This wheel paces a toy's clockwork by throwing a pallet to and fro. It runs between two plates 3.2 mm apart, each 0.9 mm thick with a 1.3 mm bearing hole. Levels are from the front plate's inner face, in mm.

- Driver: a nylon wheel of 24 teeth, module 0.3, 20 degrees, profile shift −0.3, at 4.8 centres, levels 0.3 to 1.3. Behind it, its axle is 2.2 thick.
- Pallet: zinc, 7.0 away, levels 1.75 to 2.95. Its two noses, 1 mm round, stand 75 degrees either side of the line of centres. In turn they reach in to 1.8 from this wheel's axis.
- The wheel must turn three times as fast as its driver, up to 22 turns a second.
- Worst torque: 1.3 N·mm, with the key forced.

A trace of grease; 500,000 a year.

Speed and wear matter more here than strength. Acetal runs well against both nylon and zinc, and one moulding can hold pinion, star and axle in line.

A ratio of three from 24 teeth means an 8-tooth pinion. It is shifted outward by 0.3 to match its driver and is 1.65 mm long, so it covers the driver's full width. At 1.3 N·mm its teeth carry 1.3 / 1.2 = 1.1 N.

The star has six teeth, with tips at 3.0 mm radius and roots at 1.8 mm, as deep as the noses reach. The tips pass the driver's axle with 0.7 mm to spare. The star lies at levels 1.75 to 2.9, which keeps it 0.45 mm behind the driver's teeth.

At each end a 1.2 mm stub, 0.8 mm long, turns in the plate with 0.1 mm of play. The pinion's face in front and a thin collar behind leave 0.1 mm of end play each.

CAD program (build123d, mm):

```python
"""Escape wheel, about its axis, with z forward. The front plate's inner face is at z = -0.9, and the brief's levels run back from there."""

from math import acos, cos, degrees, pi, radians, sin, tan
from build123d import *

CASE_HALF, CASE_WALL, PARTITION_T = 5, 0.9, 0.9
CASE_ROOM = CASE_HALF - CASE_WALL
END_PLAY = 0.1
FAR = (-3.8, -2.65)
STUB_D = 1.2
STUB_L = 0.8
SPINDLE_D = 2.2
MODULE, PRESSURE_ANGLE, SHIFT, THINNING = 0.3, 20, 0.3, 0.03
WHEEL_TIP, PINION_TIP, ROOT_ROOM, ROOT_ROUND = 0.9, 1.25, 0.3, 0.35  # in modules
STEP_4 = (24, 8)
ESCAPE_TEETH, ESCAPE_TIP_R, ESCAPE_ROOT_R, ESCAPE_LAND = 6, 3, 1.8, 0.25


def polar(r, angle, centre=(0, 0)):
    return centre[0] + r * cos(radians(angle)), centre[1] + r * sin(radians(angle))


def level(z):
    return Plane.XY.offset(z)


def round_bar(d, z0, z1, lead=(0, 0)):
    """A cylinder on the z axis, with a chamfer at its lower and upper end."""
    r = d / 2
    corners = [(0, z0), (r - lead[0], z0), (r, z0 + lead[0]), (r, z1 - lead[1]), (r - lead[1], z1), (0, z1)]
    with BuildPart(mode=Mode.PRIVATE) as bar:
        with BuildSketch(Plane.XZ):
            Polygon(*dict.fromkeys(corners), align=None)
        revolve(axis=Axis.Z)
    return bar.part


def teeth(count, pinion=False):
    """An involute outline with a tooth on +x. Pinions are shifted out and wheels in by as much."""
    shift = SHIFT if pinion else -SHIFT
    pitch, alpha = MODULE * count / 2, radians(PRESSURE_ANGLE)
    base = pitch * cos(alpha)
    above, below = (PINION_TIP, WHEEL_TIP) if pinion else (WHEEL_TIP, PINION_TIP)
    tip, root = pitch + MODULE * above, pitch - MODULE * (below + ROOT_ROOM)
    thick = MODULE * (pi / 2 + 2 * shift * tan(alpha)) - THINNING

    def half(r):
        roll = acos(min(base / r, 1))
        return degrees(thick / (2 * pitch) + tan(alpha) - alpha - tan(roll) + roll)

    knee = root + MODULE * ROOT_ROUND
    foot = max(base, knee)
    radii = [foot, (foot + tip) / 2, tip]
    with BuildSketch(mode=Mode.PRIVATE) as outline:
        with BuildLine():
            for k in range(count):
                middle, following = 360 * k / count, 360 * (k + 1) / count
                ThreePointArc(*[polar(r, middle - half(r)) for r in radii])
                Line(polar(tip, middle - half(tip)), polar(tip, middle + half(tip)))
                ThreePointArc(*[polar(r, middle + half(r)) for r in reversed(radii)])
                sides = middle + half(foot), following - half(foot)
                ThreePointArc(polar(knee, sides[0]), polar(root, sum(sides) / 2), polar(knee, sides[1]))
                if foot > knee:
                    for angle in sides:
                        Line(polar(knee, angle), polar(foot, angle))
        make_face()
    return outline.sketch


def toothed(count, levels, pinion=False):
    with BuildPart(mode=Mode.PRIVATE) as gear:
        with BuildSketch(level(levels[0])):
            add(teeth(count, pinion))
        extrude(amount=levels[1] - levels[0])
    return gear.part


def spindle(z0, z1, collar=None):
    """A moulded axle between two plates, with a stub into each, and between these levels a collar that bears on them."""
    with BuildPart(mode=Mode.PRIVATE) as axle:
        add(round_bar(STUB_D, z0 - STUB_L, z1 + STUB_L, (0.15, 0.15)))
        add(round_bar(SPINDLE_D, *(collar or (z0 + END_PLAY, z1 - END_PLAY))))
    return axle.part


pitch, land = 360 / ESCAPE_TEETH, degrees(ESCAPE_LAND / 2 / ESCAPE_TIP_R)
tooth = [(ESCAPE_TIP_R, -land), (ESCAPE_TIP_R, land), (ESCAPE_ROOT_R, pitch / 2 - 2 * land), (ESCAPE_ROOT_R, pitch / 2 + 2 * land)]
with BuildPart() as wheel:
    add(spindle(-CASE_ROOM, -PARTITION_T, (END_PLAY - CASE_ROOM, FAR[0])))
    add(toothed(STEP_4[1], (FAR[1], -PARTITION_T - END_PLAY), pinion=True))
    with BuildSketch(level(FAR[0])):
        Polygon(*[polar(r, k * pitch + angle) for k in range(ESCAPE_TEETH) for r, angle in tooth], align=None)
    extrude(amount=FAR[1] - FAR[0])

result = wheel.part
```
